Directly after the motor of a small servo, a double gear turns at 4,800 rpm on a fixed 0.98 mm pin and passes up to 12.5 mN m at stall; Z counts from the servo's underside. A motor pinion of 10 teeth, module 0.2, shift +0.4, drives it from 6.2 mm away at Z 18.2 to 19.15, and it drives a 50-tooth wheel, module 0.2, shift -0.5, at the same distance and Z 20.75 to 21.35. The pin's plastic boss, 2.8 mm across, rises from a deck at Z 18.2 to Z 19.45, the next gear begins at Z 21.7, side walls stand 5.5 mm from the axis, and the gear goes in 0.5 mm off centre before its pin; we make 100,000 a year, with a hob that stops at module 0.3 and no way to grind a 1 mm bore.

At module 0.2 the 6.2 mm centres set the tooth sums at 62, so the wheel has 52 teeth and the pinion 12. Our hob cannot cut them. Both are metal injection moulded as one piece of 16MnCr5, then sized in the bore and case-hardened.

The wheel lies lower than the top of the pin's boss. Its hub is therefore hollow, 4.4 mm inside and 6 mm outside, and passes over the boss with 0.8 mm to spare all round. That covers the 0.5 mm sideways move at assembly.

Above the hollow the 1.0 mm bore runs for 2.15 mm on the pin, with small lead-ins at both ends. The wheel's 0.6 mm face carries only 12.5/5.2 = 2.4 N. The pinion is 1.35 mm long, so the wheel it drives stays fully engaged as both float along their pins. At 10.64 mm across, the wheel clears the side walls.

The model, in CadQuery:

```python
"""First gear. Its hollow hub passes over the middle pin's boss; z = 0 is under the wheel."""

from math import acos, cos, pi, radians, sin, tan
import cadquery as cq


class Gear:
    """Involute spur teeth; thinning comes off their thickness, bottom and top are the heights of their faces in the case."""

    def __init__(self, module, teeth, shift, thinning, bottom, top, addendum=1):
        self.module = module
        self.teeth = teeth
        self.shift = shift
        self.thinning = thinning
        self.bottom = bottom
        self.top = top
        self.addendum = addendum

    @property
    def pitch_r(self):
        return self.module * self.teeth / 2

    @property
    def tip_r(self):
        return self.pitch_r + self.module * (self.addendum + self.shift)

    @property
    def root_r(self):
        return self.tip_r - 2.25 * self.module

    @property
    def face(self):
        return self.top - self.bottom


PLAY = 0.05  # taper a side, of the hub and its hollow
PRESSURE_ANGLE, SHORT_TIP = 20, 0.95
FIRST_WHEEL = Gear(0.2, 52, -0.4, 0.05, 18.4, 19)
FIRST_PINION = Gear(0.2, 12, 0.5, -0.01, 20.3, 21.65, SHORT_TIP)
CUP_D, CUP_BORE, CUP_Z = 6, 4.4, 19.5  # hollow hub of the first wheel
MIDDLE_BORE = 1
BORE_EDGE = 0.05


def polar(r, angle):
    return r * cos(angle), r * sin(angle)


def gear_outline(gear):
    """Involute teeth with fully rounded roots, the first on +X."""
    alpha, step = radians(PRESSURE_ANGLE), 2 * pi / gear.teeth
    base_r = gear.pitch_r * cos(alpha)
    thickness = gear.module * (pi / 2 + 2 * gear.shift * tan(alpha)) - gear.thinning
    involute = lambda a: tan(a) - a
    pressure = lambda r: acos(min(base_r / r, 1))
    half = lambda r: thickness / (2 * gear.pitch_r) + involute(alpha) - involute(pressure(r))
    # One arc joins two neighbouring flanks and touches the root circle
    low_r = gear.root_r + 0.4 * gear.module
    gap = step / 2 - half(low_r)
    foot_r = gear.root_r + low_r * gap * tan(pi / 4 - (gap + pressure(low_r)) / 2)
    radii = [foot_r + (gear.tip_r - foot_r) * k / 4 for k in range(5)]
    outline = cq.Workplane("XY")
    for k in range(gear.teeth):
        middle = k * step
        outline = (
            outline.spline([polar(r, middle - half(r)) for r in radii])
            .threePointArc(polar(gear.tip_r, middle), polar(gear.tip_r, middle + half(gear.tip_r)))
            .spline([polar(r, middle + half(r)) for r in reversed(radii)])
            .threePointArc(polar(gear.root_r, middle + step / 2), polar(foot_r, middle + step - half(foot_r)))
        )
    return outline.close()


def revolved(profile):
    """A turned body from its (radius, z) corners."""
    return cq.Workplane("XZ").polyline(profile).close().revolve(360, (0, 0), (0, 1))


def toothed(gear, turn=0, base=0):
    """The teeth at their height over base."""
    return (
        gear_outline(gear)
        .extrude(gear.face)
        .rotate((0, 0, 0), (0, 0, 1), turn)
        .translate((0, 0, gear.bottom - base))
    )


def cone(bottom_r, top_r, height):
    """A cone standing on z = 0."""
    return revolved([(0, 0), (bottom_r, 0), (top_r, height), (0, height)])


def pin_bore(d, bottom, top, stock):
    """A through hole with a lead-in at each end; stock is left in it for sizing."""
    mouth_r, r, edge = d / 2 + BORE_EDGE, d / 2 - stock, BORE_EDGE + stock
    return revolved([(0, bottom), (mouth_r, bottom), (r, bottom + edge), (r, top - edge), (mouth_r, top), (0, top)])


stock = 0

base = FIRST_WHEEL.bottom
result = (
    toothed(FIRST_WHEEL, 180 / FIRST_WHEEL.teeth, base)
    .union(cone(CUP_D / 2, CUP_D / 2 - PLAY, FIRST_PINION.bottom - base))
    .union(toothed(FIRST_PINION, 180 / FIRST_PINION.teeth, base))
    .cut(cone(CUP_BORE / 2 + PLAY, CUP_BORE / 2, CUP_Z - base))
    .cut(pin_bore(MIDDLE_BORE, CUP_Z - base, FIRST_PINION.top - base, stock))
)
```
